- Rim round the upward outlet of a fan in an air shower; a foam seal presses on it from above. 300 a year.
- Datum: middle of the outlet, at the top edges of the fan housing; mm.
- Housing below: walls with 130 (x) by 100 (y) clear inside. Its two side plates are 104 apart outside and 150 long at the top.
- Seal: a foam frame, 130 x 100 inside and 154 x 124 outside, 18 thick. It is squeezed to 13 by a collar whose underside is at z 15.
- The seal comes down through a 156 x 126 hole in a deck, whose underside is at z 7.8.
- Room to the sides: an outer wall, 98.8 from the middle along y.
- The fan stands on rubber mounts and shifts a little.
- Flow 730 m³/h. A hand gets here only after a bolted filter and a screwed panel are off.

The housing's top edges are only 1 to 2 mm thick and would cut into foam, so the seal needs a flat land. This is a plain frame, laser cut from 2 mm DC01, welded on and powder coated with the fan.

The opening is 130 x 100, the same as the housing inside, so no step disturbs the air. It has no grille: the air leaves at 0.203 m³/s / 0.013 m² = 16 m/s, where bars would cost pressure, and the filter and panel above already keep hands out.

The rim is 20 wide, which makes the frame 170 x 140. The foam covers 12 of that, so the fan can shift up to 8 mm on its mounts before the seal's outer edge runs off the rim.

At 2 mm thick its top lies 5.8 below the deck, so the fan can also move up and down without knocking. The short way it reaches 70 from the middle, 28.8 clear of the outer wall. Corners are rounded to 5.

CAD program (FreeCAD, mm):

```python
"""Outlet flange. Open over its whole section: the bolted HEPA filter and the screwed nozzle panel stand between it and a hand."""

import FreeCAD as App
import Part
from FreeCAD import Vector

T_PLATE = 2
FLANGE = 20  # width of the rim round the opening
CUT_CORNER = 5  # radius of the outer corners; the opening's are square
SCROLL = 100
OUTLET = (130, 260)
OUTLET_SIZE = (OUTLET[1] - OUTLET[0], SCROLL)


def centred_box(length, width, thickness):
    return Part.makeBox(length, width, thickness, Vector(-length / 2, -width / 2, 0))


def outlet_frame(length, width, thickness):
    plate = centred_box(length, width, thickness)
    corners = [e for e in plate.Edges if e.BoundBox.ZLength > thickness / 2]
    plate = plate.makeFillet(CUT_CORNER, corners)
    return plate.cut(centred_box(*OUTLET_SIZE, thickness))


result = outlet_frame(*(size + 2 * FLANGE for size in OUTLET_SIZE), T_PLATE)
Part.show(result)
```
